The elbow reducer of a bench robot turns the forearm through this piece.

Datum: the fixed elbow housing's face, z = 0, positive towards the drive.

- Forearm socket: 62.2 mm bore, face at z = −4. Twelve M4 screws enter radially at z = −9, evenly spaced from 0°. A 4 mm keyway at 15° allows one position only.
- A loose cover ring fills the joint. Its bore steps from 62.2 to 66.1 mm at z = −2.5; it must be trapped.
- Bearing inner ring: 25 mm bore, z = 3 to 11, clamped from above.
- Reducer cup: six M3 screws on a 17 mm circle, two 3 mm dowels on 18.5 mm.
- Cable tube: 10.98 mm outside, ending at z = −5; keep a 9 mm way.
- Grease seal: O-ring 28 × 1.5 inside a fixed 30.6 mm bore, z = 0 to 2.5.
- Fixed stop pin: 3 mm, radius 23.25 mm, tip at z = −3. Range ±140°, stop 2° later. In mid-range, with the forearm stretched out, the pin stands at this piece's 0°; angles count anticlockwise, seen from the drive.
- Loads: 28 N m torque, 26 N m tilt.
- 50 a year.

Everything here is concentric, so it is a turned 6061 piece, with the groove milled and the holes drilled afterwards.

Towards the forearm, a 61.9 mm spigot enters the socket by 10 mm. Its wall of almost 6 mm takes the M4 threads and a radial dowel for the keyway. A 66 mm rim traps the cover ring.

Towards the drive, a 24.98 mm hub carries the bearing. Rings vary in width by more than 0.05 mm, so each hub is faced to end 0.05 mm below the measured face of its own bearing's ring, and stays with that bearing; the clamping screws then press the ring first. They engage over 9 mm of thread in the hub's 7 mm wall, beside the two dowels.

The seal's groove is 28 mm across its floor. That leaves 1.3 mm for the 1.5 mm cord, a squeeze of 13 %.

The web is 6 mm thick. A 4 mm wide arc, 3 mm deep, gives the pin 0.5 mm below its tip and leaves 3 mm of floor. Its centre line runs ±140.8°; the play between pin and groove brings the stop to 142°.

CAD program (build123d, mm):

```python
"""Elbow output flange."""

import functools
import math
from build123d import *

RING_WIDTH = 4
ELBOW_RANGE = 140
OVERRUN = 2  # from the end of a range to its hard stop
SPIGOT_D, SPIGOT_LENGTH = 62, 10
RING_SCREWS, RING_SCREW_INSET = 12, 5
KEY_ANGLE = 15
KEY_TIP_R = 32.2
SLIP = 0.02  # taken off a pilot
PIN_PRESS = 0.02
NIP = 0.05  # a seat is this much shallower than its bearing as measured, so that the clamp presses the ring
RIM_D, RIM_Z, RUN_GAP = 66, -2.5, 0.5
SPIGOT_END, SPIGOT_FIT = -RING_WIDTH - SPIGOT_LENGTH, SPIGOT_D - 0.1  # the socket's radial M4 screws, countersunk, take up the play
SPIGOT_BORE, WEB_Z = 50, -6.5
SEAL_LAND_D = 30.2
SEAL_D = 28
SEAL_Z = 1.2
SEAL_GROOVE = 2
CLAMP_PCD = 46.5
CROSS_BORE = 25
CROSS_WIDTH = 8
CROSS_Z = 3
CROSS_TOP = CROSS_Z + CROSS_WIDTH
PIN_D = 3
STOP_GROOVE, STOP_DEPTH = 4, 3
CUP_BORE = 11
CUP_PCD = 17
CUP_DOWEL_PCD = 18.5
CONDUIT_BORE = 9
CONDUIT_START = -5
PITCH = {1.6: 0.35, 2: 0.4, 2.5: 0.45, 3: 0.5, 4: 0.7, 5: 0.8}
TAP_DRILL = {1.6: 1.25, 2: 1.6, 2.5: 2.05, 3: 2.5, 4: 3.3}
DOWN = (Align.CENTER, Align.CENTER, Align.MAX)
FLIP = Rot(180, 0, 0)


def bolt_circle(pcd, count, z, start=0, under=False):
    return [Rot(0, 0, start + 360 * k / count) * Pos(pcd / 2, 0, z) * (FLIP if under else Pos()) for k in range(count)]


def radial(r, z, angles=tuple(range(0, 360, 360 // RING_SCREWS))):
    return [Rot(0, 0, angle) * Pos(r, 0, z) * Rot(0, 90, 0) for angle in angles]


KEY_DOWEL = radial(KEY_TIP_R, -RING_WIDTH - RING_SCREW_INSET, [KEY_ANGLE])[0]
cup_screws = functools.partial(bolt_circle, CUP_PCD, 6)
cup_dowels = functools.partial(bolt_circle, CUP_DOWEL_PCD, 2, start=30)


def chamfered(section):
    """The corners of a section given as (diameter, z) or (diameter, z, chamfer), as (radius, z)."""
    corners, out = [Vector(p[0] / 2, p[1]) for p in section], []
    for k, corner in enumerate(corners):
        if len(section[k]) < 3:
            out.append(corner)
        else:
            out += [corner + (other - corner).normalized() * section[k][2] for other in (corners[k - 1], corners[(k + 1) % len(corners)])]
    return [(p.X, p.Y) for p in out]


def half_section(section):
    with BuildSketch(Plane.XZ) as sketch:
        with BuildLine():
            Polyline(chamfered(section), close=True)
        make_face()
    return sketch.sketch


def holes(places, d, depth):
    with Locations(*places):
        Cylinder(d / 2, depth, align=DOWN, mode=Mode.SUBTRACT)


def tapped(places, size, depth):
    """Blind threads, drilled three pitches deeper."""
    holes(places, size, depth)
    holes(places, TAP_DRILL[size], depth + 3 * PITCH[size])


def stop_groove(joint_range, z):
    """The arc in which a stop pin runs, a little longer than the joint's range."""
    half = joint_range + OVERRUN - math.degrees((STOP_GROOVE - PIN_D) / CLAMP_PCD)
    with BuildSketch(Plane.XY.offset(z)) as sketch:
        SlotArc(CenterArc((0, 0), CLAMP_PCD / 2, -half, 2 * half, mode=Mode.PRIVATE), STOP_GROOVE)
    return sketch.sketch


RING_THREAD = 4, 6.5  # M4, through the spigot's wall
SEAL_FROM, SEAL_TO = SEAL_Z - SEAL_GROOVE / 2, SEAL_Z + SEAL_GROOVE / 2
OUTPUT_FLANGE = [(SPIGOT_BORE, SPIGOT_END, 0.3), (SPIGOT_FIT, SPIGOT_END, 0.5), (SPIGOT_FIT, RIM_Z), (RIM_D, RIM_Z, 0.3), (RIM_D, -RUN_GAP, 0.3), (SEAL_LAND_D, -RUN_GAP),
                 (SEAL_LAND_D, SEAL_FROM), (SEAL_D, SEAL_FROM), (SEAL_D, SEAL_TO), (SEAL_LAND_D, SEAL_TO), (SEAL_LAND_D, CROSS_Z, 0.2), (CROSS_BORE - SLIP, CROSS_Z),
                 (CROSS_BORE - SLIP, CROSS_TOP - NIP, 0.4), (CUP_BORE, CROSS_TOP - NIP, 0.3), (CUP_BORE, CONDUIT_START), (CONDUIT_BORE, CONDUIT_START), (CONDUIT_BORE, WEB_Z, 0.5), (SPIGOT_BORE, WEB_Z)]
FLANGE_THREADS = radial(SPIGOT_D / 2, -RING_WIDTH - RING_SCREW_INSET), *RING_THREAD
CUP_THREADS = cup_screws(CROSS_TOP - NIP), 3, 10.5
CUP_DOWEL_SEATS = cup_dowels(CROSS_TOP - NIP), PIN_D - PIN_PRESS, 7
KEY_SEAT = radial(SPIGOT_D / 2, KEY_DOWEL.position.Z, [KEY_ANGLE]), PIN_D - PIN_PRESS, 6.5


def output_flange(joint_range):
    with BuildPart() as flange:
        revolve(half_section(OUTPUT_FLANGE), Axis.Z)
        extrude(stop_groove(joint_range, -RUN_GAP), -STOP_DEPTH, mode=Mode.SUBTRACT)
        tapped(*CUP_THREADS)
        holes(*CUP_DOWEL_SEATS)
    return flange.part


joint_range = ELBOW_RANGE

with BuildPart() as flange:
    add(output_flange(joint_range))
    holes(*FLANGE_THREADS)
    holes(*KEY_SEAT)

result = flange.part
```
